This bar sets the hip width of a walking trainer. One end is fixed to a hip arm; the other slides in a crossbar. One piece should serve left and right; 40 a year.

- Hip arm: a pocket 16.2 by 50.2 upright and 8 deep, its corners relieved for a square head, with two M8 of class 10.9 from outside, 34 apart, reaching 12 mm past its floor.
- Crossbar: a channel 28.15 high and 16.15 deep, from 130 to 18 mm off the machine's midline, with 4.5 mm corners at its closed end.
- The arm's inner face must lock at 152.5 to 202.5 mm from the midline, in 10 mm steps.
- On the channel's middle line, a pin with a 4.8 mm nose enters 120 from the midline. An M8 screw, 80 from it, reaches 3 mm into the bar and must stop it at the widest setting. Another screw presses on the bar's edge at 112.
- 1.2 kN may hang at the midline.

A T shape answers both ends: a head 50 high for the arm, and a bar 28 by 16 for the channel. The bar ends 134.5 from the arm's face, so at the narrowest setting it just meets the channel's end. At the widest, 62 mm stays inside.

The weight tilts the head with 1.2 kN × 210 mm = 250 N m. Inside its chamfers the head bears on 48 by 16 mm, less the two 8.4 mm screw holes: 657 mm², with a section modulus of 4790 mm³. Two M8 at 20 kN each keep it shut up to 40 × 4790 / 657 = 290 N m. Just inboard of the head the bar sees 220 N m, or 105 MPa, so 7075 has plenty in hand.

Six 5 mm holes, 10 apart, take the pin, and their countersinks draw its point in. They lie in a groove 3.5 deep along the middle, where bending hardly notices it. The retaining screw runs in that groove and meets its end at the widest setting. The shape is milled from plate on two sides, and the head's threads are tapped in a jig.

The model, in build123d:

```python
"""Pelvic slide. Two M8 at 20 kN each keep its head shut on the hip arm up to 290 N m; 1.2 kN at the midline asks 250.
Y runs from the arm's inner face toward the midline, X is upright, and Z points to the side from which the pin enters."""

import math
from typing import NamedTuple
from build123d import *

WIDTHS = (305, 405)
PITCH = {2: 0.4, 3: 0.5, 4: 0.7, 5: 0.8, 6: 1, 8: 1.25, 10: 1.5, 16: 1.5}
UP = (Align.CENTER, Align.CENTER, Align.MIN)


class Holes(NamedTuple):
    """Like holes square to a plane, from their mouth at start to end. kind: drill, flat, ream or tap."""

    at: list
    d: float
    start: float
    end: float
    kind: str = "drill"
    blind: bool = False
    sink: float = 0
    plane: Plane = Plane.XY

    @property
    def pilot(self):
        """The drill's diameter, and how far it goes on under a blind thread or reamed seat."""
        if self.kind == "tap":
            return round(self.d - PITCH[self.d] + 0.01, 1), 3 * PITCH[self.d]
        if self.kind == "ream":
            return round(self.d - 0.2, 1) if self.d < 13 else round(self.d) - 0.25, 1
        return self.d, 0


def grid(xs, ys):
    return [(x, y) for x in xs for y in ys]


def both(*sizes):
    return [side * size for size in sizes for side in (-1, 1)]


ALONG_Y = Plane((0, 0, 0), x_dir=(0, 0, 1), z_dir=(0, 1, 0))  # its points are (z, x)
BAR_W = 28
BAR_T = 16
SLIDE_CORNER = 5
GROOVE_W = 8.2
GROOVE_Z = 12.5
INDEX_D = 5
INDEX_SINK = 7.6
INDEX_PITCH = 10
TICK_W, TICK_DEEP, TICK_START, TICK_ENDS = 1, 0.2, 6, (9, 12)  # every fifth is long
SLIDE_HEAD = 50
SLIDE_HEAD_END = 7
SLIDE_SUNK = 8
SLIDE_SCREWS = both(17)
CROSSBAR, CROSSBAR_MIDDLE, WIDTH_LOCK = 260, 36, (80, 112, 120)


def settings(lengths):
    return [lengths[0] + k * INDEX_PITCH for k in range(round((lengths[1] - lengths[0]) / INDEX_PITCH) + 1)]


def index_holes(lengths, lock):
    """One hole for each setting, from the bar's own end of the length. Its cone draws the pin in from 3 mm off."""
    return Holes([(0, length - lock[2]) for length in settings(lengths)], INDEX_D, GROOVE_Z, 0, sink=INDEX_SINK)


HALF_WIDTHS = (WIDTHS[0] / 2, WIDTHS[1] / 2)
SLIDE_HOLES = [index_holes(HALF_WIDTHS, WIDTH_LOCK), Holes(grid([BAR_T / 2], SLIDE_SCREWS), 8, -SLIDE_SUNK, SLIDE_HEAD_END - 1, "tap", True, plane=ALONG_Y)]


def outline(*corners):
    """A face through corners (x, y) or (x, y, radius)."""
    with BuildSketch(mode=Mode.PRIVATE) as sketch:
        points = [c[:2] for c in corners]
        clockwise = sum((b[0] - a[0]) * (b[1] + a[1]) for a, b in zip(points, points[1:] + points[:1])) > 0
        Polygon(*(points[::-1] if clockwise else points), align=None)
        for x, y, radius in (c for c in corners if len(c) == 3 and c[2]):
            fillet(sketch.vertices().sort_by_distance((x, y, 0))[0], radius)
    return sketch.sketch


def mirrored_outline(*corners):
    """A face through those corners and their images across the Y axis."""
    return outline(*corners, *[(-x, *rest) for x, *rest in corners[::-1]])


def annulus(outer, inner=0, at=((0, 0),)):
    with BuildSketch(mode=Mode.PRIVATE) as sketch:
        with Locations(*at):
            Circle(outer)
            if inner:
                Circle(inner, mode=Mode.SUBTRACT)
    return sketch.sketch


def slots(at, length, width, turn=0):
    with BuildSketch(mode=Mode.PRIVATE) as sketch:
        with Locations(*at):
            SlotOverall(length, width, rotation=turn)
    return sketch.sketch


def pad(sketch, start, end, plane=Plane.XY, mode=Mode.ADD):
    """Extrudes a sketch between two heights over a plane."""
    extrude(plane.offset(start) * sketch, amount=end - start, dir=plane.z_dir, mode=mode)


def pocket(sketch, start, end, plane=Plane.XY):
    pad(sketch, start, end, plane, Mode.SUBTRACT)


def drill(table):
    for holes in table:
        way = math.copysign(1, holes.end - holes.start)
        pocket(annulus(holes.d / 2, at=holes.at), holes.start, holes.end, holes.plane)
        core, further = holes.pilot
        if holes.blind and further:
            pocket(annulus(core / 2, at=holes.at), holes.end, holes.end + way * further, holes.plane)
        if holes.sink:
            with Locations(*[holes.plane.location * Location((x, y, holes.start), (90 - 90 * way, 0, 0)) for x, y in holes.at]):
                Cone(holes.sink / 2, holes.d / 2, (holes.sink - holes.d) / 2, align=UP, mode=Mode.SUBTRACT)


def groove(start, end):
    return slots([(0, (start + end) / 2)], end - start, GROOVE_W, 90)


def ticks(lengths, mouth):
    """The ends of each tick of a bar's scale, which is read at the mouth of its channel."""
    return [((TICK_START, length - mouth), (TICK_ENDS[k % 5 == 0], length - mouth)) for k, length in enumerate(settings(lengths))]


def lock_groove(lengths, lock, mouth, start=None):
    """The stop screw's tip runs in it, and meets its end at the longest setting."""
    pocket(groove(start or lengths[0] - lock[2] - 5, lengths[1] - lock[0] + 4), GROOVE_Z, BAR_T)
    for (x0, y), (x1, _) in ticks(lengths, mouth):
        pocket(slots([((x0 + x1) / 2, y)], x1 - x0 + TICK_W, TICK_W), BAR_T - TICK_DEEP, BAR_T)


head, bar = SLIDE_HEAD / 2, BAR_W / 2
with BuildPart() as slide:
    pad(mirrored_outline((head - 1, -SLIDE_SUNK), (head, 1 - SLIDE_SUNK), (head, SLIDE_HEAD_END, 3), (bar, SLIDE_HEAD_END + head - bar, 9),
                         (bar, (WIDTHS[0] - CROSSBAR_MIDDLE) / 2, SLIDE_CORNER)), 0, BAR_T)
    lock_groove(HALF_WIDTHS, WIDTH_LOCK, CROSSBAR / 2)
    drill(SLIDE_HOLES)

result = slide.part
```
